- Hollow, non-turning axle of a bicycle rear hub. It carries four ball bearings and takes the nuts that clamp them.
- Positions from the left frame face; the right one is at 148 mm.
- A 12 mm thru-axle passes through.
- Inner rings, 15 mm bore, 7 mm wide, 19.2 mm outside on the shell pair: at 23.5 and 80.5 (shell), 98 and 121.5 (freehub). The shell pair must be held 50 mm apart, face to face. The freehub slides on by hand.
- Loose spacers of 15.1 mm bore pass the nuts' clamping on to the inner rings: from 12 to 23.5, 87.5 to 98 and 105 to 121.5.
- Nuts are M15 x 1. The left one is threaded from 3 to 12 mm. The right one has a plain 15.05 mm bore from 128.5 to 137, then thread to 145. Neither may bottom on the axle.
- Worst bending: 88 N m, near 104 mm.
- If the left nut comes off first, a mechanic must still hold the axle against 15 N m.
- Wet, muddy use.
- 100,000 a year.

The thru-axle and the bearings leave a wall of only 1.45 mm: 12.1 mm bore, 14.99 mm journals. The section modulus is 190 mm³, so 88 N m gives 460 MPa. I use heat-treated 42CrMo4 tube, turned, reamed and ground on the journals, then blackened.

Two 18 mm shoulders stand 50 mm apart over their outer faces and touch only the inner rings. Each is 3 mm wide and ramps down over 4 mm on the inner side. The corners where the journals meet them have a 0.2 mm radius, because the right one is close to the worst bending, where a crack could start from a sharp corner. The bearings' 0.3 mm corners clear it.

The axle is 139 mm long and ends 4.5 mm inside each frame face, 1.5 mm short of where the nuts' threads stop, so the nuts clamp the bearings and not the axle. The threads are only 8.5 mm long. On the right that leaves 6.5 mm of full journal beyond the last bearing for the nut's plain bore to ride on, which takes part of the bending off the thread.

A slot 3.2 mm wide and 3 mm deep across the left end takes a 3 mm flat bar.

CAD program (CadQuery, mm):

```python
"""Axle, along Z. Its left end is at z = 0, which is 4.5 mm inside the left frame face."""

import cadquery as cq

WIDTH = 148
THRU_BORE = 12.1
RUNNING_GAP = 0.5  # between the hub's ratchet ring and its seal
BEARING_BORE = 15
BEARING_W = 7
SEAL_W = 4
JOURNAL_D = BEARING_BORE - 0.01  # g6, so that the freehub slides on by hand
RING_W = 9
SHELL_L = 82
MOUTH_L = 4.5
SEAL_Z = SHELL_L - SEAL_W
RING_Z = SEAL_Z - RUNNING_GAP - RING_W
THREAD_CHAMFER = 0.7
SHOULDER_D, SHOULDER_W, SHOULDER_RAMP = 18, 3, 4
CORNER_R = 0.2  # where the journals meet the shoulders; the bearings' 0.3 mm corners clear it
HOLD_SLOT_W, HOLD_SLOT_L = 3.2, 3  # a 3 mm flat bar across its left end holds the axle
AXLE_AT = 4.5
ROTOR_FACE = 19
LEFT_BEARING = ROTOR_FACE + MOUTH_L
RING_AT = ROTOR_FACE + RING_Z
RIGHT_BEARING = RING_AT - BEARING_W
AXLE_L = WIDTH - 2 * AXLE_AT
SHOULDERS = (LEFT_BEARING + BEARING_W - AXLE_AT, RIGHT_BEARING - AXLE_AT)


def axle_section():
    journal, shoulder, (left, right) = JOURNAL_D / 2, SHOULDER_D / 2, SHOULDERS
    return cq.Workplane("XZ").polyline([
        (THRU_BORE / 2, 0), (journal - THREAD_CHAMFER, 0), (journal, THREAD_CHAMFER),
        (journal, left), (shoulder, left), (shoulder, left + SHOULDER_W),
        (journal, left + SHOULDER_W + SHOULDER_RAMP), (journal, right - SHOULDER_W - SHOULDER_RAMP),
        (shoulder, right - SHOULDER_W), (shoulder, right), (journal, right),
        (journal, AXLE_L - THREAD_CHAMFER), (journal - THREAD_CHAMFER, AXLE_L),
        (THRU_BORE / 2, AXLE_L),
    ]).close()


def shoulder_corners():
    """Selects the circles where the journals meet the shoulders' outer faces."""
    reach = (JOURNAL_D + SHOULDER_D) / 4  # takes in the journal's circle, but not the shoulder's rim
    left, right = [cq.selectors.BoxSelector((-reach, -reach, z - 1), (reach, reach, z + 1), boundingbox=True)
                   for z in SHOULDERS]
    return left + right


axle = (
    axle_section()
    .revolve(360, (0, 0, 0), (0, 1, 0))
    .edges(shoulder_corners()).fillet(CORNER_R)
    .cut(cq.Workplane("XY").box(SHOULDER_D, HOLD_SLOT_W, 2 * HOLD_SLOT_L))
)

result = axle
```
